On a wheeled walking trainer, this lug ties the lower pin of a lift actuator to the mild-steel crossmember, and takes up to 3,000 N straight down; 100 are needed a year, for indoor use. Measured from the pin's axis, the crossmember (120 mm deep, 80 high, wall 2.5, outer corners rounded to 6) has its front face 42 mm behind and its underside 35 mm above; the actuator's clevis reaches 14 mm back and has a 6.2 mm slot whose floor is 12 mm above, and its gearbox, between 18 and 63 mm above, reaches 26 mm back. The pin is 10 mm thick, its keeper plate needs two M5 threads 24 and 44 mm behind the axis and 4 mm below it, and nothing may hang lower than 40 mm. The frame is painted after welding.

The slot sets the thickness: 6 mm plate enters 6.2 mm, but only bare and true to size. Rolled plate may be more than 0.2 mm over, and paint adds about 0.1 mm a side, so the lug can jam in the clevis. Before welding, its tongue must be gauged and, where needed, ground to 6.1 mm at most, from the front end to 16 mm behind the pin's axis; the same area, the pin hole and the keeper's threads are masked from paint. S235 welds to the crossmember, and the whole outline, a flat shape, is laser-cut; the 10.2 mm pin hole is drilled.

The lug grips the crossmember's corner, with 70 mm of edge along the underside and 65 mm up the front, less 6 mm each at the rounded corner. The front wall then takes the downward push in its own plane, which suits a 2.5 mm wall.

Where the arm leaves the upright, 30 mm from the pin, it is 35 mm deep. There 3,000 N × 30 mm on 6 × 35² / 6 = 1,225 mm³ gives 73 MPa. Behind that the lower edge slopes up, as the weld takes over the load.

Two gaps fix the upper outline. The top edge over the pin is 11 mm up, 1 mm short of the slot's floor, and the upright begins 30 mm back, 4 mm clear of the gearbox. The keeper's M5 threads go right through.

The part in OpenSCAD (millimetres):

```openscad
// Actuator lug, drawn lying on its side: the origin is on the pin's axis, x runs to the rear, y up and z along the pin.

$fn = 96;

BASE_Z = 140;
CROSS_W = 120;
CROSS_Y = 570;
ACTUATOR_Y = 468;
ACTUATOR_PINS = [105, 945];
KEEPER_SCREWS = [[24, -4], [44, -4]];
LUG_T = 6;
eps = 0.01;

function unit(v) = v / norm(v);

// The points that round corner p to radius r, between its neighbours prev and next.
function rounded(prev, p, next, r) =
    let (
        a = unit(prev - p),
        b = unit(next - p),
        half = acos(a * b) / 2,
        out = -unit(a + b),
        centre = p - out * r / sin(half),
        mid = atan2(out[1], out[0]),
        sweep = -sign(cross(a, b)) * (180 - 2 * half),
        steps = ceil($fn * abs(sweep) / 360)
    )
    [for (i = [0:steps])
        let (t = mid + sweep * (i / steps - 0.5))
        centre + r * [cos(t), sin(t)]];

// A polygon through corners [x, y] or [x, y, radius].
module outline(corners) {
    n = len(corners);
    points = [for (c = corners) [c[0], c[1]]];
    polygon([for (k = [0:n - 1])
        each len(corners[k]) > 2
            ? rounded(points[(k + n - 1) % n], points[k], points[(k + 1) % n], corners[k][2])
            : [points[k]]]);
}

module drill(at, d) {
    for (p = at)
        translate(p)
            cylinder(d = d, h = LUG_T + 2 * eps, center = true);
}

wall = CROSS_Y - CROSS_W / 2 - ACTUATOR_Y;
floor_y = BASE_Z - ACTUATOR_PINS[0];

difference() {
    linear_extrude(LUG_T, center = true)
        outline([
            [-14, -24, 12], [45, -24, 20],
            [wall + 70, floor_y - 8, 6], [wall + 70, floor_y],
            [wall, floor_y, 3], [wall, floor_y + 65],
            [wall - 12, floor_y + 65, 5], [wall - 12, 11, 5],
            [-14, 11, 8]
        ]);
    drill([[0, 0]], 10.2);
    // Threads are plain at their major diameter.
    drill(KEEPER_SCREWS, 5);
}
```
